A toy of about 116 g waddles because two of these, one at each end of its axle, lift its sides in turn. Each must hold the axle 14 mm above the floor for more than half a turn, then raise it 7 mm and let it down. The axle is 2.5 mm across; from its end, where the cam's outer face lies flush, it has two flats 1.8 mm apart for 4 mm, then a knurl standing 0.2 mm over the diameter, and a housing wall begins 11.5 mm in. Allow for 15 mN m with the motor stalled and a 10 N sideways knock at the rim, on hard indoor floors; 200,000 a year.

An egg gives the dwell and the lift: a 14 mm base circle and an 11.5 mm nose whose centre is 9.5 mm out, joined by straight flanks. The radius stays at 14 mm for about 210 degrees and peaks at 21.

I mould it in ABS as a shallow cup, 5 mm wide with 1.6 mm walls, since a solid disc would sink as it cools. The closed face looks outward and all draft opens inward, so the mould needs no slide.

A 6.5 mm hub reaches 7 mm in, longer than the rim, to steady the cam against the knock, and stays 4.5 mm off the housing. Its bore has two parts. From 0.5 to 4 mm in, it is narrowed to 1.9 mm over the flats, which carries the torque, lets the lobe point only one way or the opposite way, and stops the cam at its depth. The inner part, 2.46 mm across, is pressed on the knurl and keeps it there.

The flats can't tell the two ways apart. With both lobes to the same side the cams go on just as well, but the toy no longer waddles, so the nests of the assembly press must hold the two lobes opposite.

The model, in FreeCAD:

```python
"""Cam. The outer face lies on z = 0, the lobe points to x."""

import math
import FreeCAD as App
import Part
from FreeCAD import Vector

DRAFT = 1
PLAY = 0.1
PRESS = 0.04  # the bore's press on the axle's plain diameter; the axle's knurl stands 0.2 over that diameter
LEAD_IN, ROOT_R = 0.3, 0.4
AXLE_D = 2.5
AXLE_FLATS, AXLE_FLATS_L = 1.8, 4  # two flats at each end clock the cams, and end in their stop
CAM_BASE_R, CAM_NOSE_R, CAM_THROW, CAM_W, CAM_WALL = 14, 11.5, 9.5, 5, 1.6
CAM_HUB_D, CAM_HUB_L, CAM_MOUTH_L = 6.5, 7, 0.5

SLOPE = math.tan(math.radians(DRAFT))


def egg(inset, z):
    """The cam's outline at z, set in from its full size."""
    base, nose = CAM_BASE_R - inset, CAM_NOSE_R - inset
    angle = math.acos((base - nose) / CAM_THROW)
    c, s = math.cos(angle), math.sin(angle)
    a, a2 = Vector(base * c, base * s, z), Vector(base * c, -base * s, z)
    b, b2 = Vector(CAM_THROW + nose * c, nose * s, z), Vector(CAM_THROW + nose * c, -nose * s, z)
    return Part.Wire([
        Part.Arc(a, Vector(-base, 0, z), a2).toShape(),
        Part.LineSegment(a2, b2).toShape(),
        Part.Arc(b2, Vector(CAM_THROW + nose, 0, z), b).toShape(),
        Part.LineSegment(b, a).toShape(),
    ])


def drafted(wall, floor):
    """The egg from CAM_W, where it has its size, to the floor; it narrows by the draft."""
    return Part.makeLoft([egg(wall, CAM_W), egg(wall + (CAM_W - floor) * SLOPE, floor)], True, True)


def edges_at(part, z):
    """The edges that lie on the face at z."""
    return [e for e in part.Edges if abs(e.CenterOfMass.z - z) < 0.01]


cam = drafted(0, 0)
cam = cam.makeFillet(0.8, edges_at(cam, 0))
cam = cam.cut(drafted(CAM_WALL, CAM_WALL))
cam = cam.makeFillet(0.5, edges_at(cam, CAM_WALL))

# hub
hub_l = CAM_HUB_L - CAM_WALL
hub = Part.makeCone(CAM_HUB_D / 2, CAM_HUB_D / 2 - hub_l * SLOPE, hub_l, Vector(0, 0, CAM_WALL))
cam = cam.fuse(hub).removeSplitter()
foot = [e for e in edges_at(cam, CAM_WALL)
        if isinstance(e.Curve, Part.Circle) and abs(2 * e.Curve.Radius - CAM_HUB_D) < 0.01]
cam = cam.makeFillet(ROOT_R, foot)

# bore
bore_r = (AXLE_D - PRESS) / 2
bore = Part.makeCylinder(bore_r, CAM_HUB_L)
# on the axle's flats the lobe points one way or the other
flat_x = (AXLE_FLATS + PLAY) / 2
for x in (flat_x, -flat_x - AXLE_D):
    bore = bore.cut(Part.makeBox(AXLE_D, 2 * AXLE_D, AXLE_FLATS_L - CAM_MOUTH_L, Vector(x, -AXLE_D, CAM_MOUTH_L)))
cam = cam.cut(bore)
cam = cam.cut(Part.makeCone(bore_r, bore_r + LEAD_IN, LEAD_IN, Vector(0, 0, CAM_HUB_L - LEAD_IN)))

result = cam.removeSplitter()
Part.show(result)
```
